A robot's cable chain unrolls behind its beam as the carriage travels. It needs a path to lie on.

1. Datum: beam's left end, chain's middle, path's underside; mm.
2. The chain is 100 wide and 55 high. Its fixed end begins at x 1,880; the farthest point where it lies flat is x 3,421.
3. The fixed end is held by two M5 screws from above, at x 1,897, y ±25. Nobody can reach below to hold a nut.
4. Three arms, 80 wide, support the path at x 2,000, 2,650 and 3,300. Each has M6 threads at y ±62.
5. Chain and cables weigh about 33 N per metre.
6. The chain must not wander off sideways.
7. Oil mist; 80 a year.

A flat 2 mm strip, 150 wide, would sag about 3 mm between arms 650 mm apart, even though it runs on over the middle one, and the chain would rattle over the dips. Folding up a 35 mm lip along each edge makes a channel some 400 times stiffer, and the same lips keep the chain from wandering. Inside they leave 23 mm on either side of it.

The tray runs from x 1,850 to 3,430, so it begins ahead of the fixed end and still carries the last link that lies down.

I use DC01 sheet, laser-cut with all its holes and bent twice. Six 6.6 mm holes take the screws into the arms. A 2 mm sheet is too thin for an M5 thread, so two clinch nuts are pressed in from below for the chain's end. Powder coating finishes it.

The model, in CadQuery:

```python
"""Traverse tray. The solid's x starts at the tray's own left end, 1850 from the beam's; y and z are as in the brief."""

import cadquery as cq


def grid(xs, ys):
    return [(x, y) for x in xs for y in ys]


def both(v):
    return (-v, v)


def moved(points, du, dv):
    return [(u + du, v + dv) for u, v in points]


CLEAR = {3: 3.4, 4: 4.5, 5: 5.5, 6: 6.6, 8: 9, 10: 11, 12: 13.5, 16: 17.5, 20: 22}
CLINCH = {4: (5.4, 7.9, 2), 5: (6.4, 8.7, 2), 6: (8.7, 11, 4)}  # hole, body and height of a clinch nut
SHEET_T = 2
CHAIN = {"closed": dict(pitch=31, h=55, w=100, cheek=5, lid=3, tail=65, screws=(48, 25), together=2, bend=30, back=2, sag=0.12),
         "wide": dict(pitch=62, h=50, w=100, cheek=5, bar=(38, 4), tail=65, screws=(48, 25), together=1, bend=36, back=15, sag=0),
         "narrow": dict(pitch=46, h=35, w=63, cheek=4, bar=(28, 3), tail=52, screws=(38, 14), together=1, bend=36, back=15, sag=0)}
Y_CHAIN_FIXED = (1945, 680)
Y_TRAY_XS, Y_TRAY_W, Y_TRAY_LIP, TRAY_ARMS = (1850, 3430), 150, 35, (2000, 2650, 3300)
TRAY_SCREW_Y = 62


def chain_screws(kind):
    """The two screws of a chain's end bracket, along and across the chain from its pin."""
    along, across = CHAIN[kind]["screws"]
    return grid([-along], both(across))


Y_TRAY_NUTS = 5, moved(chain_screws("closed"), Y_CHAIN_FIXED[0] - Y_TRAY_XS[0], 0)


def make_traverse_tray():
    half, t = Y_TRAY_W / 2, SHEET_T
    nut, nut_points = Y_TRAY_NUTS
    return (
        cq.Workplane("YZ")
        .polyline([(-half, Y_TRAY_LIP), (-half, 0), (half, 0), (half, Y_TRAY_LIP),
                   (half - t, Y_TRAY_LIP), (half - t, t), (-half + t, t), (-half + t, Y_TRAY_LIP)])
        .close()
        .extrude(Y_TRAY_XS[1] - Y_TRAY_XS[0])
        # the bends: the inner radius is one thickness
        .edges("|X and <Z").fillet(2 * t)
        .edges("|X").filter(lambda e: abs(e.Center().z - t) < 0.01).fillet(t)
        # clearance holes for the arms' screws
        .copyWorkplane(cq.Workplane("XY"))
        .pushPoints(grid([x - Y_TRAY_XS[0] for x in TRAY_ARMS], both(TRAY_SCREW_Y)))
        .circle(CLEAR[6] / 2)
        .cutBlind(t)
        # holes for the chain's clinch nuts
        .copyWorkplane(cq.Workplane("XY"))
        .pushPoints(nut_points)
        .circle(CLINCH[nut][0] / 2)
        .cutBlind(t)
    )


result = make_traverse_tray()
```
